The end of a 25 mm drive shaft needs support right beside its chain sprocket, at each end of a pallet shuttle. Positions are from the shaft's axis.

- Bearing: 52 outside, 15 wide, with a snap ring.
- The support hangs from a steel block, 80 wide and 25 high, whose middle is 40 above the axis. Three M8 screws pass through it, 28 apart.
- The shaft already runs in another bearing. The support must take its place from the shaft, not force it.
- Two chains leave the sprocket, one to each side, pulling about 1.1 kN each in nearly opposite directions.
- A tensioner roller for each chain sits 55 to the side, on an M10 stud 25 long, and is set anywhere from 17 to 38 below the axis.
- Nothing may hang lower than 52 below the axis: rails pass there.
- Yearly need: 400.

Since the chains pull against each other, the bearing sees little more than their difference, and a flat plate is enough. It is cut by laser from 10 mm S355, and the bearing seat is bored.

The three screw holes are 10 mm for M8. The plate hangs loose while the bearing is pushed in, settles where the shaft wants it, and is then clamped under washers. Between these holes and the bearing seat 9 mm of steel remains.

The outline follows the job: 80 wide at the top, like the block, and 140 at the bottom, where the rollers sit. Two upright 11 mm slots let their studs move through the 21 mm range. A stud passes the 10 mm plate with 15 mm to spare for washer and nut. The lower edge lies at the 52 mm limit, which leaves 8.5 mm under the slots and 26 under the bearing. Corners are rounded to 6 mm, and the seat has a 0.5 mm lead-in.

The model, in CadQuery:

```python
"""Bearing hanger."""

import cadquery as cq

CLEAR = {3: 3.4, 4: 4.5, 5: 5.5, 6: 6.6, 8: 9, 10: 11}  # clearance holes
LOOSE = {6: 9, 8: 10}  # holes that let a piece be lined up with its shaft
LEAD_IN = 0.5  # chamfer on bores, spigots and shaft ends
BELLY = 30
TENSIONER_STUD = (10, 25)
SHAFT = 25
AISLE_Z = 82
BEARINGS = {"Shaft": (SHAFT, 52, 15, 33.6, 44), "Wheel": (30, 62, 16, 40, 52)}  # 6205-NR and 6206: bore, outside, width, the rings' shoulders
BEARING = BEARINGS["Shaft"][1]
HANGER = 10
HANGER_WIDE = 140
HANGER_SHOULDER = 95
HANGER_BLOCK, HANGER_SCREW_Z, HANGER_SCREW_PITCH = (80, 25), 122, 28
SWING_ROLLER, SWING_SLOT = 55, (44, 65)  # how far to the side of the shaft each roller sits, and the heights between which it is set


def hanger_screws(x=0, z=0):
    return [(x + k * HANGER_SCREW_PITCH, z) for k in (-1, 0, 1)]


def make_bearing_hanger():
    """It carries the aisle shaft beside its sprocket, and the rollers of both swing chains.
    Drawn lying flat, with y as the height above the floor: the shaft's axis is at x = 0, y = 82."""
    wide, (neck, high) = HANGER_WIDE / 2, HANGER_BLOCK
    side = [(wide, BELLY), (wide, HANGER_SHOULDER), (neck / 2, HANGER_SCREW_Z + high / 2)]
    low, top = SWING_SLOT
    slot_wide = CLEAR[TENSIONER_STUD[0]]
    return (
        cq.Workplane("XY")
        .polyline(side + [(-x, z) for x, z in side[::-1]])
        .close()
        .extrude(HANGER)
        .edges("|Z")
        .fillet(6)
        .pushPoints([(0, AISLE_Z)])
        .circle(BEARING / 2)
        .cutBlind(HANGER)
        .edges(cq.selectors.RadiusNthSelector(-1))
        .chamfer(LEAD_IN)
        .pushPoints(hanger_screws(z=HANGER_SCREW_Z))
        .circle(LOOSE[8] / 2)
        .cutBlind(HANGER)
        .pushPoints([(x, (low + top) / 2) for x in (-SWING_ROLLER, SWING_ROLLER)])
        .slot2D(top - low + slot_wide, slot_wide, 90)
        .cutBlind(HANGER)
    )


result = make_bearing_hanger()
```
